A benchtop robot's table runs fore and aft on this bed, which may sag 0.1 mm under 126 N of table and load; 300 are needed a year. Measured from the middle of its underside, it is screwed to cross beams 193 mm ahead and 157 mm behind, 65 mm either side; two 15 mm miniature rails, 430 long with M3 screws at 40 pitch, lie 32 mm either side with their seats 8 mm up, and must be parallel without gauging. A stepper (38.1 pilot, M4 on a 47.14 square) hangs below at 199 mm behind, a 25 mm wide belt tensioner slides 6 mm up around 191 mm ahead and is clamped by two M4 screws 204.5 mm ahead, 8.25 mm either side, two deck sheets rest 20 mm up from 49.5 mm outwards, each held by four M3 screws 54 mm out, 80 and 220 mm ahead and behind, and 25 mm thick end blocks close the bed with outer faces 490 mm apart, each held by M4 screws 44 mm either side. The home sensor's lead passes down through a 5.5 mm hole 216.5 mm behind and, seen from the front, 44 mm to the left.

The section is constant over 490 mm, so it is extruded in 6063. Apart from holes, only the rail seats are machined. The die leaves 1.5 mm of stock on them. Milling it away between the outer edges of the two rails, 79 mm apart, leaves a shoulder beside each rail. Seats and shoulders come from one set-up, so the rails are parallel once pushed against them.

Two walls, 8 mm thick and 20 mm high, carry the decks and stiffen the bed. With a second moment of 25,000 mm⁴, 126 N in the middle of the 350 mm span gives 126 x 350³ / (48 x 69,000 x 25,000) = 0.07 mm.

A groove 28 mm wide takes the tensioner with 1.5 mm of room a side. Flanges outside the walls take the M5 screws to the cross beams, where a key reaches them from above. The motor's M4 threads have the full 8 mm of floor.

The part in CadQuery (millimetres):

```python
"""Y bed."""

import cadquery as cq

DECK_T = 3.04
PITCH = {3: 0.5, 4: 0.7, 5: 0.8, 6: 1, 10: 1.5}
CLEAR = {3: 3.4, 4: 4.5, 5: 5.5, 6: 6.6}
BASE_L = 490
BASE_H = 110
BASE_Z = 40
BASE_Y = 10
BASE_MID = BASE_Y + BASE_L / 2
DECK_Z = BASE_Z + BASE_H
FLANGE_T = 10
CROSS_H = 77
CROSS_WEB = 4
CROSS_Y = (60, 410)
DECK_SCREWS = (-220, -80, 80, 220)
WEB = 6
PAD = 8
GROOVE_W = 28
SEAT_STOCK = 1.5
RAILS = {12: (12, 8, 10, 25, 13, 3, 27, 34.7, 21.7, 15, 20, 3.5), 15: (15, 10, 12.6, 40, 16, 4, 32, 42.1, 26.7, 20, 25, 4)}
MOTOR_HOLES = 47.14
MOTOR_PILOT = 38.1
SENSOR_WAY_D = 5.5
TENSIONER_SLOT = (-13.5, 8.25)
BED_Z = BASE_Z + FLANGE_T + CROSS_H
BED_W, BED_WALL, BED_SCREW, BED_TOP = 144, (50, 58), 65, DECK_Z - DECK_T - BED_Z
Y_RAIL_L = 430
Y_RAIL_Y = 32
Y_IDLER = -191
Y_MOTOR = 199
Y_END_T = 25
Y_END_SCREW = 44
Y_LEAD = (216.5, 44)
Y_SEAT_HALF = Y_RAIL_Y + RAILS[15][0] / 2


def mid(size):
    return -size / 2, size / 2


def both(*values):
    return [side * value for value in values for side in (-1, 1)]


def grid(xs, ys):
    """All points with these coordinates."""
    return [(x, y) for x in xs for y in ys]


def mirrored(half):
    """The corners of a section that is symmetric about a = 0."""
    return half + [(-a, b) for a, b in half[::-1]]


def tap_drill(size, depth):
    """Blind tapped hole, drilled three pitches deeper than the thread."""
    d = size - PITCH[size]
    bottom = depth + 3 * PITCH[size]
    return (
        cq.Workplane("XZ")
        .polyline([(0, 0), (size / 2, 0), (size / 2, -depth), (d / 2, -depth), (d / 2, -bottom), (0, -bottom - 0.3 * d)])
        .close()
        .revolve(360, (0, 0, 0), (0, 1, 0))
        .val()
    )


def rail_holes(size, length, x=0):
    pitch = RAILS[size][3]
    count = int((length - 10) // pitch) + 1
    return [x + (k - (count - 1) / 2) * pitch for k in range(count)]


CROSS_HOLE_Y = CROSS_WEB / 2
DECK_SCREW_Y = sum(BED_WALL) / 2

section = mirrored([
    (BED_W / 2, 0), (BED_W / 2, PAD), (BED_WALL[1], PAD), (BED_WALL[1], BED_TOP), (BED_WALL[0], BED_TOP),
    (BED_WALL[0], PAD + SEAT_STOCK), (Y_SEAT_HALF, PAD + SEAT_STOCK), (Y_SEAT_HALF, PAD),
    (GROOVE_W / 2, PAD), (GROOVE_W / 2, WEB),
])

bed = cq.Workplane("YZ", origin=(-BASE_L / 2, 0, 0)).polyline(section).close().extrude(BASE_L)
bed = (
    bed.edges("|X")
    .filter(lambda e: abs(e.Center().y) > BED_WALL[1] - 0.1 and e.Center().z < PAD + 0.1)
    .fillet(1)
)
bed = bed.edges("|X").edges(">Z").fillet(0.5)

top = cq.Workplane("XY", origin=(0, 0, BED_TOP))

# Motor seat and tensioner holes in the floor of the bed.
bed = (
    bed.copyWorkplane(top)
    .pushPoints([(Y_MOTOR, 0)])
    .hole(MOTOR_PILOT + 0.1)
    .pushPoints(grid([Y_MOTOR + a for a in mid(MOTOR_HOLES)], mid(MOTOR_HOLES)))
    .hole(4)
    .pushPoints(grid([Y_IDLER + TENSIONER_SLOT[0]], both(TENSIONER_SLOT[1])))
    .hole(4)
)

bed = (
    bed.copyWorkplane(top)
    .pushPoints(grid(rail_holes(15, Y_RAIL_L), both(Y_RAIL_Y)))
    .hole(3)
    .pushPoints(grid(both(BASE_L / 2 - Y_END_T / 2), both(Y_END_SCREW)))
    .hole(CLEAR[4])
    .pushPoints(grid([y + CROSS_HOLE_Y - BASE_MID for y in CROSS_Y], both(BED_SCREW)))
    .hole(CLEAR[5])
    .pushPoints([Y_LEAD])
    .hole(SENSOR_WAY_D)
)

drill = tap_drill(3, 8)
deck_taps = top.pushPoints(grid(DECK_SCREWS, both(DECK_SCREW_Y))).eachpoint(lambda loc: drill.moved(loc))

result = bed.cut(deck_taps)
```
